Design the turning housing of a small outrunner motor that drives a quadcopter's propeller at 33,000 rpm, with 2.8 N of thrust and up to 0.036 N m. Heights count from its lower edge. Inside it takes a steel ring of 20.26 mm outside diameter and 6.8 mm height, which must stay tight when hot, and twelve 25° magnets between 0.5 and 7.5 mm, with faces 8.0 and 9.17 mm from the axis. A shaft with a 3.02 mm head ends at 11.6 mm. The coils inside reach up to 8.9 mm and need cooling air. On top sits a propeller with a 10.6 mm hub, 6 mm thick, and a 5.05 mm bore that opens to 5.95 mm over its lowest 0.4 mm, under an M5 lock nut 7.1 mm high. Grass, dust and crashes are normal. The yearly need is 10,000.

Ring, shaft and propeller must run true to each other, so skirt, spokes and stud are one piece of aluminium 7075-T6, turned and then milled.

- **Skirt:** 22 mm outside and 20.2 mm inside, so the ring goes in 0.06 mm tight. Even if the skirt took all of that stretch, it would bear 0.06 / 20.2 x 70,000 = 208 MPa, well under this alloy's yield.
- **Lip:** above the ring, twelve pockets 0.5 mm deep space the magnets and stop them at 7.5 mm.
- **Top:** four sloping spokes, 1.4 mm wide, leave openings for air. The ceiling at 9.5 mm clears the coils by 0.6.
- **Shaft hole:** 3.0 mm, ending at 11.6 mm, so the stud above stays solid.
- **Stud:** M5, 13.1 mm long, which is hub plus nut, with a 0.4 mm root radius against fatigue. Its end has a 2.2 mm conical dimple.

CAD program (build123d, mm):

```python
"""Dimpled bell."""

import functools
from build123d import *

STATOR_Z = 5.5
STATOR_D = 15.5
SHEET_T, SHEETS = 0.35, 20
STATOR_H = SHEET_T * SHEETS
TUBE_TOP = STATOR_Z + STATOR_H
POLES = 12
MAGNET_ARC = 25
BELL_D, BELL_Z, BELL_BORE = 22, 5, 20.2
SKIRT_DEEP, RIM_H, CEILING_H, SEAT_H = 7, 9, 9.5, 12.5  # above the bell's lower edge
POCKET_H, POCKET_ARC, POCKET_D, POCKET_R = TUBE_TOP - BELL_Z, MAGNET_ARC + 0.4, BELL_BORE - 0.1, 1.05  # the lip's pockets space and stop the magnets
LIP_D, SEAT_D, SEAT_STEP, RIM_CHAMFER, SPOKE_KNEE = 17.2, 10.4, 0.3, 0.3, (9.2, 10.9)
SPOKES, SPOKE_W, WINDOW_D, WINDOW_R, LEDGE_D = 4, 1.4, 17, 1.1, 21.6
STUD_D = 5
STUD_L = 13.1
STUD_CHAMFER = 0.5
STUD_ROOT_R = 0.4
DIMPLE_D = 2.2
BOSS_D, BOSS_H, SHAFT_FLOOR_H = 7, 8, 11.6  # the shaft's hole ends under the stud, which stays solid
HEAD_D = 3
BOTTOM = (Align.CENTER, Align.CENTER, Align.MIN)


def turned(profile):
    """A body of revolution about z from (radius, height) points."""
    with BuildPart() as body:
        with BuildSketch(Plane.XZ):
            Polygon(*profile, align=None)
        revolve(axis=Axis.Z)
    return body.part


def bell_profile():
    r, stud, end, hole = BELL_D / 2, STUD_D / 2, SEAT_H + STUD_L, HEAD_D / 2
    return [
        (0, SHAFT_FLOOR_H), (hole, SHAFT_FLOOR_H), (hole, BOSS_H + 0.3), (hole + 0.3, BOSS_H), (BOSS_D / 2, BOSS_H), (BOSS_D / 2, CEILING_H),
        (LIP_D / 2, CEILING_H), (LIP_D / 2, SKIRT_DEEP), (BELL_BORE / 2, SKIRT_DEEP), (BELL_BORE / 2, 0.3), (BELL_BORE / 2 + 0.3, 0),
        (r - 0.2, 0), (r, 0.2), (r, RIM_H - RIM_CHAMFER), SPOKE_KNEE, (SEAT_D / 2, SEAT_H - SEAT_STEP), (SEAT_D / 2, SEAT_H),
        (stud, SEAT_H), (stud, end - STUD_CHAMFER), (stud - STUD_CHAMFER, end), (0, end),
    ]


def pocket_sketch():
    """The seat of one magnet's end in the lip, about the x axis."""
    side = Vector(BELL_D, 0).rotate(Axis.Z, POCKET_ARC / 2)
    with BuildSketch() as pocket:
        Polygon((0, 0), (side.X, -side.Y), (side.X, side.Y), align=None)
        Circle(POCKET_D / 2, mode=Mode.INTERSECT)
        fillet(pocket.vertices().group_by(Axis.X)[1], POCKET_R)
        Circle(STATOR_D / 2, mode=Mode.SUBTRACT)
    return pocket.sketch


def window_sketch(outer_d):
    """The four openings between the spokes, out to a diameter."""
    with BuildSketch() as windows:
        Circle(outer_d / 2)
        Circle(SEAT_D / 2 + 0.1, mode=Mode.SUBTRACT)
        with PolarLocations(0, SPOKES):
            Rectangle(BELL_D, SPOKE_W, align=(Align.MIN, Align.CENTER), mode=Mode.SUBTRACT)
        fillet(windows.vertices(), WINDOW_R)
    return windows.sketch


@functools.cache
def make_bell():
    """Skirt, castellated lip, four sloping spokes, shaft boss, propeller seat and M5 stud in one piece."""
    blank, ledges, windows, pocket = turned(bell_profile()), window_sketch(LEDGE_D), window_sketch(WINDOW_D), pocket_sketch()
    with BuildPart() as bell:
        add(blank)
        fillet(bell.edges().filter_by_position(Axis.Z, SEAT_H, SEAT_H).filter_by(GeomType.CIRCLE).sort_by(SortBy.RADIUS)[0], STUD_ROOT_R)
        with BuildSketch(), PolarLocations(0, POLES):
            add(pocket)
        extrude(amount=POCKET_H, mode=Mode.SUBTRACT)
        extrude(Pos(0, 0, RIM_H) * ledges, amount=SEAT_H, mode=Mode.SUBTRACT)
        extrude(Pos(0, 0, POCKET_H) * windows, amount=SEAT_H, mode=Mode.SUBTRACT)
    return bell.part


plain = make_bell()
with BuildPart() as bell:
    add(plain)
    with Locations((0, 0, SEAT_H + STUD_L - DIMPLE_D / 2)):
        Cone(0, DIMPLE_D / 2, DIMPLE_D / 2, align=BOTTOM, mode=Mode.SUBTRACT)

result = bell.part
```
